- Carries one hub-motor wheel of a 71 kg robot and swings 7° up and down. 1,600 a year.
- Datum: the pivot axis, a 10 mm pin between walls 38.4 apart. It runs in flanged bushes, 12 outside, with flanges 1 thick.
- The wheel's fixed shaft, 17 mm with flats 15 apart, lies 100 behind and 48 above; 36 mm of its flats are free. A separate plate clamps it from below with four M6 screws, 20 apart along the shaft and 31 across it.
- The damper's lower eye, 10 wide on an 8 mm pin, lies 58 behind and 53 above. The damper leans forward, 55° above level. Nuts 32 across start 18 up from the eye.
- A fixed plate spans heights 61 to 67 and begins 150 behind. Rubber stops of 20 mm have their faces at height 75, 176 behind, and at height 53, 162 behind.
- Loads: 167 N at the tyre, 12 N m on the shaft, 400 N on the lower stop in a knock.

The arm has to hold three parallel axes true and react the motor's torque. I cut it from 6061-T6 plate by plasma and mill it all over, 36 mm wide. With two bush flanges that leaves 0.4 mm of play between the pivot's walls.

The shaft lies in a slot that is open below. The slot is 14 mm deep against flats 15 mm apart, so the clamp plate bears on the shaft and not on the arm. The M6 threads are 14 mm deep.

A pocket 13 mm wide takes the damper's eye, and the leg slopes down from there to the pivot, clear of the nuts. At the rear, two fingers straddle the fixed plate. Each lies flat on its stop at the end of the swing. A knock of 400 N, 20 mm from the root of a finger 10 mm thick, gives about 13 MPa, before the stress rise in the corner.

The model, in build123d:

```python
"""Suspension arm. The origin lies on the floor, under the middle of the shaft's clamped length: x runs along the shaft, y forward and z up. The pivot axis, the brief's datum, is at y = 100, z = 37."""

import math
from build123d import *

BASE_Z, BASE_T = 98, 6
BASE_TOP = BASE_Z + BASE_T
WHEEL_R = 85
AXLE_D = 17
AXLE_FLATS = 15
ARM_W = 36
CLEVIS_W = 13
PIVOT = (100, 37)
PIVOT_BOSS = 12
ARM_SWING, ARM_TOP = 7, 110  # degrees each way; z over the axle
FINGER_T, FINGER_LAP, FINGER_ROOT = 10, 13, (-42, -26)  # two fingers straddle the base plate's edge, and reach so far past their buffers' middles
LOW_EYE = (42, 90)
EYE_PIN_HOLE = 7.98
CLAMP_SCREWS = (10, 15.5)
CLAMP_FACE = WHEEL_R - AXLE_FLATS / 2 + 1
BUFFER_H, DROOP_BUFFER_Y, BUMP_BUFFER_Y = 8, -76, -62  # the droop buffer stands on the base plate, the bump buffer hangs under it
BOTH = (1, -1)
UP, DOWN = (0, 0, 1), (0, 0, -1)
HANGING = (Align.CENTER, Align.CENTER, Align.MAX)


def sin(degrees):
    return math.sin(math.radians(degrees))


def tan(degrees):
    return math.tan(math.radians(degrees))


def four(x, y, about=(0, 0)):
    return [(about[0] + a * x, about[1] + b * y) for b in BOTH for a in BOTH]


def rounded(points, radius):
    """A polygon whose corners are rounded: by one radius, or by one for each corner."""
    radii = radius if isinstance(radius, (list, tuple)) else [radius] * len(points)
    ring, runs = [Vector(*p) for p in points], []
    for before, corner, after, r in zip(ring[-1:] + ring[:-1], ring, ring[1:] + ring[:1], radii):
        back, on = (before - corner).normalized(), (after - corner).normalized()
        half = back.get_angle(on) / 2
        runs.append((corner + back * r / tan(half), corner + (back + on).normalized() * (r / sin(half) - r), corner + on * r / tan(half)) if r else (corner,))
    edges = []
    for run, following in zip(runs, runs[1:] + runs[:1]):
        edges += [Edge.make_three_point_arc(*run)] if len(run) == 3 else []
        edges += [Edge.make_line(run[-1], following[0])] if (run[-1] - following[0]).length > 1e-6 else []
    face = Face(Wire(edges))
    return face if face.normal_at().Z > 0 else -face


def turned(profile, radius=0):
    """A round piece about z, from the corners (r, z) of its half section."""
    return Solid.revolve(Plane.XZ * rounded(profile, radius), 360, Axis.Z)


def circles(points, d, mode=Mode.SUBTRACT):
    """Round holes in the sketch that is being drawn."""
    with Locations(*points):
        Circle(d / 2, mode=mode)


def at(point, z=UP, x=None):
    return Plane(tuple(point), z_dir=tuple(z), x_dir=tuple(x or ((1, 0, 0) if abs(Vector(z).normalized().Z) > 0.9 else UP))).location


def drilled(d, depth):
    """A drill's hole, from z = 0 down to its point."""
    return turned([(0, 0), (d / 2, 0), (d / 2, d / 2 / tan(59) - depth), (0, -depth)])


def finger(side, buffer_y, face):
    """The corners of the arm's upper (1) or lower (-1) finger, from the throat round its tip; it lies flat on its buffer's face at the end of the swing."""
    tip, back = buffer_y - FINGER_LAP, face + side * FINGER_T
    corners = [(FINGER_ROOT[0], face), (tip, face), (tip, back), (FINGER_ROOT[1], back)]
    return [Vector(PIVOT) + (Vector(p) - Vector(PIVOT)).rotate(Axis.Z, -side * ARM_SWING) for p in corners]


def arm_outline():
    """The arm from the side, in the robot's y and z: a sketch with rounded corners."""
    upper, lower = finger(1, DROOP_BUFFER_Y, BASE_TOP + BUFFER_H), finger(-1, BUMP_BUFFER_Y, BASE_Z - BUFFER_H)
    fork = [((lower[-1].X, CLAMP_FACE), 8), *zip(lower[::-1] + upper, (4, 3, 2, 8, 8, 2, 3, 12)), ((upper[-1].X, ARM_TOP), 12)]
    # the leg runs from the damper's eye down to the pivot
    along = (Vector(PIVOT) - Vector(LOW_EYE)).normalized()
    over, under = (Vector(PIVOT) + (along + along.rotate(Axis.Z, e * 90)) * PIVOT_BOSS for e in BOTH)
    leg = [(over + along * (ARM_TOP - over.Y) / along.Y, 12), (over, PIVOT_BOSS), (under, PIVOT_BOSS), (under + along * (CLAMP_FACE - under.Y) / along.Y, 12)]
    with BuildSketch() as outline:
        add(rounded(*zip(*fork, *leg)))
    return outline.sketch


CLEVIS_END, CLEVIS_L, CLEVIS_FLOOR, CLAMP_THREAD, CLAMP_DRILL = LOW_EYE[0] - 7, 16, LOW_EYE[1] - 9, 14, 18


def clevis():
    """The mouth of the pocket for the damper's eye."""
    with BuildSketch(Plane.XY.offset(ARM_TOP)) as slot:
        SlotCenterPoint((0, CLEVIS_END + CLEVIS_L / 2), (0, CLEVIS_END), CLEVIS_W)
    return slot.sketch


with BuildPart() as arm:
    with BuildSketch(Plane.YZ):
        add(arm_outline())
        circles([PIVOT], 12)
        circles([LOW_EYE], EYE_PIN_HOLE)
        with Locations((0, WHEEL_R)):
            Rectangle(AXLE_D + 0.2, AXLE_FLATS, mode=Mode.SUBTRACT)
    extrude(amount=ARM_W / 2, both=True)
    extrude(clevis(), CLEVIS_FLOOR - ARM_TOP, mode=Mode.SUBTRACT)
    with Locations(*[at((*p, CLAMP_FACE), DOWN) for p in four(*CLAMP_SCREWS)]):
        add(drilled(5, CLAMP_DRILL), mode=Mode.SUBTRACT)
        Cylinder(3, CLAMP_THREAD, align=HANGING, mode=Mode.SUBTRACT)

result = arm.part
```
